On each pole of a 3,200 A air circuit breaker, the sprung fingers close against the flat end of a copper bar, 80 wide and 30 mm high. Please design the main contact pad for that end, one each side of the middle. We need 12,000 a year.

Measured from the bar's centre:
- An arcing contact fills the middle, out to 6.5 mm each side. Your contact face lies flush with it, 3 mm ahead of the bar.
- Five finger tips meet each pad, between 6.9 and 39.3 mm out. They are silver-nickel, 12 mm high and crowned to a 30 mm radius. When closed, they stand 0.7 mm above centre and touch along a line about 2 mm below it.

Each tip presses with about 75 to 105 N and carries a twelfth of the pole's current; a fault's first peak is 220 kA a pole. The pad must not weld to the tips. The arcing contact makes first and breaks last.

Welding decides the material. The tips are silver-nickel, so the pad is silver-tin oxide, pressed and sintered: an unlike pair sticks less readily under a fault current.

One plain block, 33.2 x 16 x 3 mm, serves all five tips. It runs from 6.7 to 39.9 mm off centre, which leaves 0.2 mm to the arcing contact and keeps it inside the bar's edge. The outermost tip still has 0.6 mm of pad beyond it.

The height follows the tips, not the bar. They are 12 mm high and end up 0.7 mm above centre, so 16 mm keeps them on silver with over 1 mm to spare. Covering the bar's full 30 mm would take nearly twice the silver for no more contact.

The face is flat because the tips are already crowned. The flat back is brazed to the copper over its whole area: 3200 x 5/12 = 1,333 A through 531 mm² is 2.5 A/mm². In silver-tin oxide right through, it would not hold, because braze hardly wets the oxide. So the rear 0.3 mm of the 3 mm is fine silver, pressed and sintered in one with the rest, and that side goes to the bar. The tips still have 2.7 mm of silver-tin oxide before them. With no left or right hand, one pressing fits both sides.

CAD program (CadQuery, mm):

```python
"""Fixed contact. The origin is the middle of its brazed back, 23.3 mm to the side of the bar's centre; the contact face is at y = -3."""

import cadquery as cq

BAR_W = 80
FINGER_PITCH = 6.6
PAD_T = 3  # silver-tin oxide, but for the rear 0.3 of fine silver that takes the braze
PAD_H = 16

result = (
    cq.Workplane("XZ")
    .rect(BAR_W / 2 - FINGER_PITCH - 0.2, PAD_H)
    .extrude(PAD_T)
)
```
